- Four of these hold a robot's deck plate at a fixed height over the plate that carries its mast drive.
- Lower face: flat aluminium with a 5.5 mm hole, on a land 22 mm across.
- Upper face: the deck plate's underside, 11 mm higher and parallel.
- An M5 screw passes through all three and is tightened to about 5 kN.
- A person may lean on the deck with 300 N.
- The nearest moving part, a rubber seal, turns 14 mm from the screw's axis.
- Dry, inside the body.
- 400 a year.

Height and hole follow from the neighbours: 11 mm long, with a 5.5 mm bore for the M5 screw. The outside is free up to the 22 mm land.

I take 15.875 mm round bar in 6061 aluminium, so the outside needs no turning. The piece is only faced, drilled and chamfered. It stays on the land with 3 mm all round and clears the seal by 6 mm.

Between the chamfers, the end face is π/4 × (14.9² − 6.1²) = 145 mm². The screw's 5 kN presses it with 34 MPa, far below what 6061-T6 bears. A person's 300 N adds almost nothing. Both outer edges have 0.5 mm chamfers, so a burr there can't tilt the deck plate. With sharp edges at the bore, a burr left by the drill could still tilt it, so the bore has a 0.3 mm chamfer at both ends too.

The part in CadQuery (millimetres):

```python
"""Deck spacer."""

import cadquery as cq

deck_plate_z = 336
pillar_d = 15.875
pedestal_z, pedestal_t = 317, 8

spacer_h = deck_plate_z - pedestal_z - pedestal_t


def make_deck_spacer():
    return (
        cq.Workplane("XY")
        .circle(pillar_d / 2)
        .extrude(spacer_h)
        .edges("%CIRCLE")
        .chamfer(0.5)
        .faces(">Z")
        .workplane()
        .hole(2 * 2.75)
        .edges(cq.selectors.RadiusNthSelector(0))
        .chamfer(0.3)
    )


result = make_deck_spacer()
```
